- Post of a safety fence round a robot. The top must be 2400 above the floor.
- It stands on a 10 mm steel foot plate, which is anchored to the floor and has a 15 mm hole under the middle of the post, where cables can leave.
- Panels hang on bought band clips for 70 mm square posts, and a bought plug closes the top.
- Some posts also carry a gate lock, a light curtain or a signal tower. The units are held by pairs of M5 screws, 80 apart, one above the other. A lock has one pair, with its middle at 1400 above the floor, a tower has one at 2250, and a curtain has two, at 400 and 1400.
- The units' cables should run down inside the post.
- Worst pull: 500 N from a gate lock at 1400.
- The fitters should not have to sort different posts for different units.
- 720 a year.

The clips fix the outside at 70 square, and cables inside call for a tube. That leaves the wall and the holes.

A gate pulled with 500 N bends the post by 500 x 1390 = 695 N m at the foot plate. With a 3 mm wall the section modulus is 16,700 mm³, so the stress is 42 MPa, and the post gives 3.6 mm at the lock. That is firm enough for a magnetic lock to stay closed.

Every post gets the same holes, so that any of them can carry a lock or a curtain. On one face, at each of the three heights, there are two 7 mm holes for M5 rivet nuts and a 14 mm hole between them for the cable. Nine holes cost less than sorting several kinds of post on site.

The tube is mild steel, sawn to 2390, which with the foot plate makes 2400.

The part in CadQuery (millimetres):

```python
"""Fence post. z = 0 is its lower end, which stands on the foot plate, 10 above the floor."""

import cadquery as cq

RIVET_NUT = {5: (7, 10), 6: (9, 13), 10: (13, 19)}  # hole, length as set

FOOT_PLATE = 10
FENCE_HIGH = 2400
FENCE_POST = (70, 70, 3)
POST_SCREWS, UNIT_SCREWS = (1400, 2250, 400), 80


def sawn(section, length):
    """A length of stock along z: (wide, high, wall)."""
    wide, high, wall = section
    room = (
        cq.Workplane("XY")
        .rect(wide - 2 * wall, high - 2 * wall)
        .extrude(length)
        .edges("|Z")
        .fillet(wall / 2)
    )
    return (
        cq.Workplane("XY")
        .rect(wide, high)
        .extrude(length)
        .edges("|Z")
        .fillet(1.5 * wall)
        .cut(room)
    )


def make_fence_post():  # every post has the holes for a switch or a curtain
    wide, _, wall = FENCE_POST
    heights = [z - FOOT_PLATE for z in POST_SCREWS]
    face = cq.Workplane("YZ", origin=(wide / 2, 0, 0))
    nut_holes = (
        face.pushPoints([(0, z + dz) for z in heights for dz in (-UNIT_SCREWS / 2, UNIT_SCREWS / 2)])
        .circle(RIVET_NUT[5][0] / 2)
        .extrude(-wall)
    )
    cable_holes = face.pushPoints([(0, z) for z in heights]).circle(14 / 2).extrude(-wall)
    return sawn(FENCE_POST, FENCE_HIGH - FOOT_PLATE).cut(nut_holes).cut(cable_holes)


result = make_fence_post()
```
